Each side brush of a floor sweeper hangs on a hinged arm. An M8 adjusting screw in the arm comes down on a fixed rest, which sets how low the brush works. Design that rest. Each machine has two, so 400 are needed a year.

Measure from the front face of the frame's steel front wall. The arm's pivot lies 27 mm ahead of it, and the rest's upper face must be 28 mm below the pivot. The screw is tilted 5°, so the edge of its tip lands 66 mm ahead of the wall. The pivot's bracket stands directly above, with 75 mm between its cheeks. Its 5 mm web lies against the wall and comes down to the rest's upper face.

The brush turns in front: stay within 90 mm of the wall. The screw presses with 250 N at rest and 750 N in jolts. Dust and splashed water reach the place.

This is a short cantilever off a steel wall, so a flat plate welded on by its rear edge is enough: S235, 6 mm thick, laser cut and coated with the frame.

The root decides the size. A jolt gives 750 N × 66 mm = 49.5 N m there. A root 60 mm wide has a section modulus of 60 × 6² / 6 = 360 mm³, so the stress is 137 MPa, well under the steel's 235.

That holds only if the weld is as thick as the plate. The bracket's web covers the upper seam, the one that the screw pulls open, so the weld must be laid from below. A 4 mm fillet there has only 60 × 4² / 6 = 160 mm³ and would see 309 MPa in a jolt, over the 235. So the rear edge has a 45° bevel from below through the full 6 mm, and is welded right through.

The plate keeps its 60 mm for the first 30 mm, then tapers to 28 mm at the tip, as the moment falls. It reaches 78 mm from the wall, 12 mm past the screw's contact, and is still 36 mm wide there. The screw can't slip off, and the brush keeps its room.

CAD program (build123d, mm):

```python
"""Arm shelf."""

from build123d import *

def outline(*corners):
    """A face through the corners (u, v), or (u, v, radius) where one is rounded."""
    with BuildSketch(mode=Mode.PRIVATE) as sketch:
        turn = sum(a[0] * b[1] - a[1] * b[0] for a, b in zip(corners, corners[1:] + corners[:1]))
        Polygon(*[c[:2] for c in (corners if turn > 0 else corners[::-1])], align=None)
        for u, v, *radius in corners:
            if radius and radius[0] > 0:
                fillet(sketch.vertices().sort_by_distance((u, v, 0))[0], radius[0])
    return sketch.sketch_local


def prism(face, plane, start, end, mode=Mode.ADD, taper=0):
    """Extrudes a face, laid on a plane, from start to end along the plane's normal."""
    return extrude(plane.offset(start) * face, amount=end - start, dir=plane.z_dir, taper=taper, mode=mode)


with BuildPart() as shelf:
    prism(outline((-30, 0), (-30, -30, 8), (-14, -78, 8), (14, -78, 8), (30, -30, 8), (30, 0)), Plane.XY, -6, 0)
    prism(outline((0, 0), (-6, -6), (0, -6)), Plane.YZ, -31, 31, Mode.SUBTRACT)  # bevel for the weld, which is laid from below and goes right through

result = shelf.part
```
